- Holds the moving end of a cable carrier against a sheet-steel duct, into which the cables pass.
- Datum: midway between the carrier clip's two screws, on the clip's upper face. Forward means toward the duct.
- Clip: 50 long, 140 wide, 4 thick; it hangs below the datum on two M6 x 10 screws, 62 to either side.
- Duct: its near wall is 50 forward and its 3 mm roof is level with the datum. A removable lid on the roof begins 70 forward.
- The wall below the roof is open for the cables, so nothing may be fixed there.
- Load: up to 100 N of carrier and cables, hanging from the clip's far edge, 25 behind the datum.
- 30 a year.

The wall is taken up by the cable opening, so the tab has to hang from the roof. A flat plate lies on the roof and reaches out over the clip. It laps the roof by 18 and ends at 68 forward, so the lid, which starts at 70, still lifts off. It is welded to the duct along the two 18 mm sides of the lap and, from below, along the roof's edge. Its front edge gets no weld, as a bead there would run into the lid.

Behind the datum it ends at 25, level with the clip. It is 150 wide, 5 more than the clip on each side.

The load acts 75 from the duct's wall: 100 x 75 / (150 x 6² / 6) = 8 MPa. Strength doesn't set the thickness; the screws do. They have 6 mm left after the clip, so 6 mm of S235 takes the whole thread, and nothing stands up above. The laser cuts the outline and both holes, which are then tapped M6.

CAD program (FreeCAD, mm):

```python
"""X anchor tab."""

import FreeCAD as App
import Part
from FreeCAD import Vector


def grid(xs, ys):
    return [(x, y) for x in xs for y in ys]


def row(count, pitch):
    return [(k - (count - 1) / 2) * pitch for k in range(count)]


RAM_X = 85
ANCHOR_L = 50
ANCHOR_SCREW = 62
TAB_T = 6
ANCHOR_HOLES = grid((0,), row(2, 2 * ANCHOR_SCREW))
DUCT_X = 430
DUCT_W = 140
X_CARRIER_ENDS = (150, 420)


def span(x0, x1, y0, y1):
    return [(x0, y0), (x1, y0), (x1, y1), (x0, y1)]


def plate(points, t, holes=()):
    """A flat piece on z = 0. holes: (diameter, points)."""
    outline = Part.makePolygon([Vector(x, y, 0) for x, y in [*points, points[0]]])
    piece = Part.Face(outline).extrude(Vector(0, 0, t))
    for d, centres in holes:
        for x, y in centres:
            piece = piece.cut(Part.makeCylinder(d / 2, t + 2, Vector(x, y, -1)))
    return piece


reach = RAM_X + DUCT_X - DUCT_W / 2 - X_CARRIER_ENDS[1] + ANCHOR_L / 2

result = plate(span(-ANCHOR_L / 2, reach + 18, *row(2, DUCT_W + 10)), TAB_T, [(6, ANCHOR_HOLES)])
Part.show(result)
```
